Design the screwed top of a vacuum breaker: it closes the body, carries the vent's seat and holds the canopy. Datum is the body's top face, 72 mm across.

The body has an O-ring bore of 61.2 down to −4.5, then M60 × 2 down to −14, with a room 61.5 across below. The ring is 57 × 2.6. The vent's rubber disc, 56.5 outside, comes up from below and must stop and seal at −16. A lip 45 across stands 2 above its face. Air must pass freely down the middle.

A central stem has a hexagon 9.525 across flats and 5 long, its lower end at +20.5, and a 1/4-20 stud above. The canopy's inner face is at +27.6 on the axis, domed to 102 mm across. A spring pushes on the underside round the stem with up to 24 N.

Test pressure is 20.7 bar, water 60 °C. It is unscrewed by hand for service. Make 60,000 a year.

At test pressure 20.7 bar acts on the 61.2 bore: 6.1 kN on the thread. Over 9.5 mm of engagement that is about 7 MPa of shear, which PPSU bears even in hot water, so this can be a moulding. Seat, thread and O-ring groove are turned afterwards for accuracy.

The ring has a 51 mm bore, clear of the disc's lip. Its lower edge is the seat: a 0.7 mm crest at 52 mm diameter, with land sloping back outside it. The groove, 57 mm at its floor, squeezes the O-ring by 19%. A 71 mm flange stops on the body. It is smooth and lies just inside the body's edge, so the hand turns the top by its bridge, with the canopy off.

A bridge only 4.5 mm wide spans the bore, so air passes on both sides. It is open from below for the mould. The stem's hexagon is moulded into its 17 mm boss, which stops it turning when the canopy nut is tightened. The boss carries the canopy in the middle, and three posts at 31 mm radius steady it.

The model, in CadQuery:

```python
"""Bonnet. Moulded round the vent stem's hexagon, so that the canopy nut clamps the canopy on the bridge."""

from math import cos, radians, sin, sqrt, tan
import cadquery as cq

STUD = 6.35, 1.27  # 1/4-20 UNC
M60 = (60, 2)
DRAFT = 0.6
CREST, FALL = 0.7, 0.3  # the seat's narrow crest seals at low pressure, its sloping land bears full pressure
POPPET_D = 57
BONNET_BORE, BONNET_DEEP, GROOVE_D, GROOVE_W = 51, 16, 57, 3.6
BRIDGE_T, BRIDGE_Z, BRIDGE_TOP, BRIDGE_R, BRIDGE_BOSS_D = 4.5, 20.5, 25, 20, 17
POST_D = 4.6
POST_R = 31
POSTS = 3
VENT_STEM_AF, VENT_HEX_L, STUD_L, STUD_RELIEF = 9.525, 5, 16.5, (4.7, 1.6)
FLANGE_D, FLANGE_T = 71, 4
CANOPY_D, CANOPY_T, CANOPY_EDGE_R, CANOPY_CROWN_R, CANOPY_TURN = 102, 0.76, 21, 90, 72
CANOPY_H = CANOPY_CROWN_R - (CANOPY_CROWN_R - CANOPY_EDGE_R) * sin(radians(CANOPY_TURN))
BRIDGE_BOSS_TOP = FLANGE_T + CANOPY_H - CANOPY_T


def turned(points):
    """A solid turned about Z from (x, z) corners; a third number rounds that corner."""
    outline = cq.Sketch().polygon([p[:2] for p in [*points, points[0]]])
    for x, y, radius in [p for p in points if len(p) == 3]:
        outline = outline.reset().vertices(cq.selectors.NearestToPointSelector((x, y, 0))).fillet(radius)
    return cq.Workplane("XZ").placeSketch(outline.reset()).revolve(360, (0, 0, 0), (0, 1, 0))


def corners(flats, z, way):
    """The 30 degree chamfer of a hexagon's corners, from its face at z."""
    face, reach = (flats - 0.4) / 2, flats / 2 / cos(radians(30)) + 0.3
    return [(face, z), (reach, z + way * (reach - face) * tan(radians(30)))]


def hexagon(flats, low, high):
    top = corners(flats, high, -1)[::-1]
    foot = corners(flats, low, 1)
    return (
        cq.Workplane("XY", origin=(0, 0, low))
        .polygon(6, flats / cos(radians(30)))
        .extrude(high - low)
        .intersect(turned([(0, low), *foot, *top, (0, high)]))
    )


UNDER_BRIDGE = [(0, BRIDGE_Z), (BRIDGE_R - 3, BRIDGE_Z, 3), (BONNET_BORE / 2, FLANGE_T)]
BONNET_TURNED = [
    (BONNET_BORE / 2 + 0.2 + CREST, -BONNET_DEEP), (POPPET_D / 2, FALL - BONNET_DEEP), (M60[0] / 2, 2 - BONNET_DEEP),
    (M60[0] / 2, -GROOVE_W), (GROOVE_D / 2, -GROOVE_W), (GROOVE_D / 2, 0)]


def bonnet_solid():
    """From the underside of its flange."""
    bore, under_canopy = BONNET_BORE / 2, CANOPY_CROWN_R - CANOPY_T
    crown = CANOPY_D / 2 - CANOPY_EDGE_R - (CANOPY_CROWN_R - CANOPY_EDGE_R) * cos(radians(CANOPY_TURN))
    post_top = FLANGE_T + CANOPY_H - CANOPY_CROWN_R + sqrt(under_canopy**2 - (POST_R + POST_D / 2 - 0.2 - crown) ** 2)
    bridge = turned(
        [*UNDER_BRIDGE, (FLANGE_D / 2 - 1, FLANGE_T), (BRIDGE_R, BRIDGE_TOP, 3), (0, BRIDGE_TOP)]
    ).intersect(
        cq.Workplane("XY", origin=(0, 0, FLANGE_T))
        .rect(FLANGE_D + 4, BRIDGE_T)
        .extrude(BRIDGE_TOP, taper=DRAFT)
    )
    boss = (
        cq.Workplane("XY", origin=(0, 0, BRIDGE_Z))
        .circle(BRIDGE_BOSS_D / 2)
        .extrude(BRIDGE_BOSS_TOP - BRIDGE_Z, taper=DRAFT)
    )
    posts = (
        cq.Workplane("XY", origin=(0, 0, FLANGE_T))
        .polarArray(POST_R, 90, 360, POSTS)
        .circle(POST_D / 2)
        .extrude(post_top - FLANGE_T, taper=DRAFT)
    )
    return (
        turned([
            (bore + 0.2, -BONNET_DEEP), *BONNET_TURNED, (FLANGE_D / 2, 0),
            (FLANGE_D / 2 - 0.1, FLANGE_T, 0.5), (bore, FLANGE_T)])
        .union(bridge)
        .union(boss)
        .union(posts)
    )


def make_vent_stem():
    """From the underside of the bridge."""
    relief_d, relief_w = STUD_RELIEF
    relief = cq.Workplane("XY", origin=(0, 0, VENT_HEX_L)).circle(relief_d / 2).extrude(relief_w)
    stud = (
        cq.Workplane("XY", origin=(0, 0, VENT_HEX_L + relief_w))
        .circle(STUD[0] / 2)
        .extrude(STUD_L - VENT_HEX_L - relief_w)
    )
    return hexagon(VENT_STEM_AF, 0, VENT_HEX_L).union(relief).union(stud)


result = bonnet_solid().cut(make_vent_stem().translate((0, 0, BRIDGE_Z)))
```
